A ring is needed to hold the output bearing in the hip drive of a walking exoskeleton and to limit the hip's swing. The same drive housing serves both legs, which bend in opposite senses. Angles run anticlockwise from the x axis, seen from outside the leg.

- The bearing's outer ring spans 74.7 to 90 mm; its inner ring, up to 73.7, turns.
- The housing is 105 across, with twelve M3 threads on a 96 circle, the first at 15 degrees, and a 3 mm dowel at radius 48.5, at −87 degrees.
- An 8 mm pin on the upper link travels at radius 39, its end 0.4 short of the bearing's face. On the right leg it stands at 95 degrees when upright. It must stop at 132 (37 of extension) and at −12 (107 of flexion). The left leg mirrors these pin angles, but not the dowel.
- Peak torque on the pin: 123 N m.
- 3.4 mm of depth from the bearing's face.
- Yearly need: 200.

At the stop the pin bears 123 / 0.039 = 3.2 kN. The pin reaches 2.6 mm into the 3 mm plate, and the slot's end, cut short by the bore, backs only 5.6 of the pin's 8 mm. That makes 3,200 / (5.6 × 2.6) = 220 MPa, repeated at one spot, so the ring is 42CrMo4, laser-cut, drilled, engraved and then hardened. Three millimetres also leaves 0.4 of the depth free.

The bore is 75.2: it covers the outer ring and clears the turning one. The pin's slot is 8.6 wide and opens into the bore. Along it only the outermost 1.7 mm of the bearing's ring is covered; the rest of the circle holds it fully.

One ring serves both legs. The slot's middle must lie 30 degrees to one side on the right leg and 30 to the other on the left, and the screws are 30 degrees apart, so the ring simply turns by one screw either way from the middle. Two dowel holes, 60 degrees apart, fix the two positions. On the wrong one the hip bends only 47 degrees but swings back 97, which is 60 too far. So an R is engraved beside the hole drawn at −57 degrees and an L beside the one at −117, 0.2 deep in the countersunk face, which the fitter looks at: the letter at the dowel names the leg. Letters can't prevent a wrong fit, so each hip must also be swung to both stops before anyone wears it. Countersunk screws keep the face flat for the link that passes over it.

CAD program (build123d, mm):

```python
"""Hip retainer, drawn with its slot's middle at 90 degrees, before it is turned for a leg. Z points out of the leg: the bearing's face is at Z = 12, and the link passes over the face at Z = 9."""

import math
from collections import namedtuple
from build123d import *

HIP_STOPS = (-37, 107)
CLEAR = {2.5: 2.9, 3: 3.4, 4: 4.5, 5: 5.5, 6: 6.6}
SUNK = 2.24  # countersunk head over thread, ISO 10642
STOP_D = 8
STOP_R = 39
STOP_PLAY = 0.3
HIP_SLOT = 30
CLOCK_D = 3
CLOCK_R = 48.5
HIP_CLOCK = -87
ROLLER_Z = 12
RETAINER_T, RETAINER_BORE, RETAINER_CIRCLE, RETAINER_SCREWS = 3, 75.2, 96, 12
CASE_D = 105
MARK_R, MARK_DEPTH = 42.2, 0.2  # the letters lie between the bore and the dowel holes
RIGHT_MARK = [(-1.8, -2.5), (-1, -2.5), (-1, 1.7), (1, 1.7), (1, 0.5), (-0.6, 0.5), (-0.6, -0.3), (-0.1, -0.3), (0.9, -2.5), (1.8, -2.5), (0.8, -0.3), (1.8, -0.3), (1.8, 2.5), (-1.8, 2.5)]  # an R
LEFT_MARK = [(-1.8, -2.5), (1.8, -2.5), (1.8, -1.7), (-1, -1.7), (-1, 2.5), (-1.8, 2.5)]  # an L
FLIP = Rot(180, 0, 0)


def sin(a):
    return math.sin(math.radians(a))


def cos(a):
    return math.cos(math.radians(a))


def polar(r, a):
    return r * cos(a), r * sin(a)


def circle_of(d, count, start=0):
    return [polar(d / 2, start + 360 * k / count) for k in range(count)]


def above(points, z):
    return [Pos(x, y, z) for x, y in points]


def below(points, z):
    return [Pos(x, y, z) * FLIP for x, y in points]


def spun(profile):
    """The solid of revolution about Z of points (radius, z)."""
    return Solid.revolve(Face(Wire.make_polygon([(r, 0, z) for r, z in profile])), 360, Axis.Z)


def cut_hole(profile):
    add(spun([(0, 0), *profile]), mode=Mode.SUBTRACT)


def through(d, depth):
    cut_hole([(d / 2, 0), (d / 2, -depth), (0, -depth)])


def countersunk(m, depth):
    cut_hole([(SUNK * m / 2, 0), (CLEAR[m] / 2, (CLEAR[m] - SUNK * m) / 2), (CLEAR[m] / 2, -depth), (0, -depth)])


def engraved(corners, depth):
    add(Solid.extrude(Face(Wire.make_polygon([(x, y, 0) for x, y in corners])), (0, 0, -depth)), mode=Mode.SUBTRACT)


Blank = namedtuple("Blank", "flat t bends base at", defaults=((), 0, Location()))  # base: the face that stays flat; at: where it lies


def neutral(radius, t):
    return 0.38 if radius <= t else 0.43 if radius <= 3 * t else 0.5


def allowance(angle, radius, t):
    return math.radians(abs(angle)) * (radius + neutral(radius, t) * t)


def bent(bend, t, share=1):
    """How the flat is moved, a share of the way through a bend."""
    here, a = Pos(bend.x, bend.y) * Rot(0, 0, bend.heading), allowance(bend.angle, bend.radius, t)
    z = t + bend.radius if bend.angle > 0 else -bend.radius
    return here * Pos(-a / 2, 0, z) * Rot(0, -share * bend.angle, 0) * Pos(a / 2 - share * a, 0, -z) * here.inverse()


def folded(blank):
    """The blank after bending."""
    t, place, rest, solids = blank.t, blank.at, blank.flat.face(), []
    for bend in reversed(blank.bends[:blank.base]):
        place *= bent(bend, t).inverse()
    for bend in blank.bends:
        here, a = Pos(bend.x, bend.y) * Rot(0, 0, bend.heading), allowance(bend.angle, bend.radius, t)
        shares = [k / 16 for k in range(17)]
        spans = [rest.intersect(Edge.make_line((a * (s - 0.5), -500), (a * (s - 0.5), 500)).moved(here)).edges() for s in shares]
        spans = [sorted((v.center() for e in edges for v in e.vertices()), key=lambda p: (here.inverse() * Pos(p)).position.Y) for edges in spans]
        cuts = [Wire.make_polygon([p[0], p[-1], p[-1] + (0, 0, t), p[0] + (0, 0, t)]).moved(place * bent(bend, t, s)) for p, s in zip(spans, shares)]
        if max(c.length for c in cuts) - min(c.length for c in cuts) < 1e-4:
            hinge = Axis((-a / 2, 0, t + bend.radius if bend.angle > 0 else -bend.radius), (0, -bend.angle, 0)).located(place * here)
            solids.append(Solid.revolve(Face(cuts[0]), abs(bend.angle), hinge))
        else:
            solids.append(Solid.make_loft(cuts))
        near, rest = (rest.intersect(Face.make_rect(1000, 1000).moved(here * Pos(way * (500 + a / 2), 0))).faces()[0] for way in (-1, 1))
        solids.append(Solid.extrude(near, (0, 0, t)).moved(place))
        place *= bent(bend, t)
    last = Solid.extrude(rest, (0, 0, t)).moved(place)
    return last.fuse(*solids, tol=1e-4).clean() if solids else last


RETAINER_BOLTS = circle_of(RETAINER_CIRCLE, RETAINER_SCREWS, 15)


def retainer_blank(stops):
    """The arc slot, in which the link's stop pin runs, opens into the bore."""
    half = (stops[1] - stops[0]) / 2 - math.degrees(STOP_PLAY / STOP_R)
    with BuildSketch() as ring:
        Circle(CASE_D / 2)
        Circle(RETAINER_BORE / 2, mode=Mode.SUBTRACT)
        SlotArc(Edge.make_circle(STOP_R, start_angle=90 - half, end_angle=90 + half), STOP_D + 2 * STOP_PLAY, mode=Mode.SUBTRACT)
    return Blank(ring.sketch, RETAINER_T, at=Pos(Z=ROLLER_Z - RETAINER_T))


stops = HIP_STOPS
turn = HIP_SLOT
clock = HIP_CLOCK

plate = folded(retainer_blank(stops))
with BuildPart() as ring:
    add(plate)
    with Locations(below(RETAINER_BOLTS, ROLLER_Z - RETAINER_T)):
        countersunk(3, RETAINER_T)
    with Locations(above([polar(CLOCK_R, clock + a) for a in (-turn, turn)], ROLLER_Z)):
        through(CLOCK_D + 0.1, RETAINER_T)
    for mark, a in ((RIGHT_MARK, clock + turn), (LEFT_MARK, clock - turn)):  # each by the dowel hole of its leg, with its top toward the bore
        with Locations(below([polar(MARK_R, a)], ROLLER_Z - RETAINER_T)[0] * Rot(0, 0, 90 - a)):
            engraved(mark, MARK_DEPTH)

result = ring.part
```
